We are after a lamination for the core of a ten-pole magnet rotor, 54 mm long in two halves of 27 mm. Annual need is 1.08 million.

All sizes are from the shaft axis. The core is pressed on a knurled seat of 22.05 mm, which has one keyway 3 mm wide and 1.5 mm deep along it. Each half carries ten magnets, bonded on a radius of 18.3 mm with 1.1 mm between neighbours. The magnets are 1.2 mm thick at their edges, and a band is wound tightly over them. To cut cogging against the twelve-tooth stator, the front row must stand 3° round from the rear row.

Peak torque is 9.54 N m and top speed 4,100 rpm. Rotor inertia should be low, and the sheets have to be lined up on the press.

One sheet should serve both halves, so the offset is built into it. A key 2.95 mm wide fits the shaft's keyway, and the pole pattern lies 1.5° off that key. Turning the second half over puts it 1.5° off the other way, which makes the 3°.

The sheet is 0.5 mm M400-50A, 36.5 mm across, cut in a compound die so that bore, key and rim run true to each other. The bore is 22 mm, 0.05 mm under the knurled seat.

Ten ribs, 1 mm wide, space the magnets. They are 0.6 mm high, half the magnets' edge thickness, so the band never touches them.

Ten holes of 3.5 mm on a radius of 14.4 mm take the press's guide rods and remove 14 % of the steel. They lie within 1.5° of the pole centres, where the flux divides, and they still line up when a half is turned over.

The model, in CadQuery:

```python
"""Rotor sheet."""

import cadquery as cq

SHEET_T = 0.5
POLES, ROW_SKEW, CORE_D, CORE_BORE, SPACING_RIB_W, SPACING_RIB_H = 10, 3, 36.5, 22, 1, 0.6
CORE_KEY_W = 2.95
CORE_KEY_H = 1.2
STACKING_D, STACKING_R = 3.5, 14.4  # these holes lighten the core, and line its sheets up on the press

rib = cq.Sketch().rect(2 * SPACING_RIB_H, SPACING_RIB_W).vertices().fillet(SHEET_T / 2)
key = cq.Sketch().rect(CORE_KEY_W, 2 * CORE_KEY_H).vertices().fillet(SHEET_T / 2)

sheet = (
    cq.Workplane("XY")
    .circle(CORE_D / 2)
    .circle(CORE_BORE / 2)
    .extrude(SHEET_T)
    .polarArray(CORE_D / 2, 180 / POLES - ROW_SKEW / 2, 360, POLES)
    .placeSketch(rib)
    .extrude(SHEET_T)
    .pushPoints([(0, -CORE_BORE / 2)])
    .placeSketch(key)
    .extrude(SHEET_T)
    .polarArray(STACKING_R, 0, 360, POLES)
    .circle(STACKING_D / 2)
    .cutBlind(SHEET_T)
)

result = sheet
```
